The upper rack of a dishwasher runs out on rails, and each rail runs between four rollers. This part is the axle of one roller. Datum: the tub wall's inner face, on the roller's axis.
- The wall is 0.5 mm sheet with a 5.5 mm hole. Behind it lies a 3 mm plate, tapped M5 and countersunk to 6 mm for the screw's thread run-out; the plate's thread starts 1 mm behind the datum. There is 10 mm of room behind the wall.
- The roller has an 8.3 mm bore and is 19.1 mm long. It must spin freely and must not come off.
- Rack wires pass 23.7 mm from the wall.
- The rail loads the roller 11 mm from the wall, with about 115 N when the full rack is out.
- Fitted from inside the tub; hot detergent water.
- Eight a machine: 1.6 million a year.

At 1.6 million a year, in hot detergent, this is a cold-headed screw in stainless 304 with a rolled thread; turning would waste metal and time.

The shoulder is 8 mm thick and 19.5 mm long. That leaves the roller 0.3 mm on diameter and 0.4 mm endways when the shoulder is tight on the wall. The 13 mm head keeps the roller on. It is only 2.4 mm high, so the screw ends 21.9 mm from the wall, 1.8 mm short of the passing wires. A 4 mm hexagon socket needs no room round the head.

The M5 thread is 6 mm long, enough to pass right through wall and plate. Even if the shoulder's seat gave no support, the thread's 4 mm core would see 115 N × 12 mm / 6.4 mm³ = 216 MPa where the plate's thread first grips it. Cold-worked 304 bears that.

The model, in CadQuery:

```python
"""Roller screw."""

import math

import cadquery as cq

M5 = 5
ROLLER_L = 19.5
ROLLER_PIN = 8
ROLLER_SCREW = 13, 2.4, ROLLER_PIN, ROLLER_L, M5, 6, 4


def shoulder_screw(head, height, shoulder, length, thread, thread_length, socket):
    """The shoulder's face lies on z = 0."""
    screw = (
        cq.Workplane("XY")
        .circle(thread / 2)
        .extrude(-thread_length)
        .faces("<Z")
        .chamfer(0.5)
        .faces(">Z")
        .workplane()
        .circle(shoulder / 2)
        .extrude(length)
        .faces(">Z")
        .workplane()
        .circle(head / 2)
        .extrude(height)
        .faces(">Z")
        .edges()
        .fillet(0.8)
    )
    hexagon = (
        cq.Workplane("XY", origin=(0, 0, length + height))
        .polygon(6, socket / math.cos(math.pi / 6))
        .extrude(-3)
    )
    return screw.cut(hexagon)


result = shoulder_screw(*ROLLER_SCREW)
```
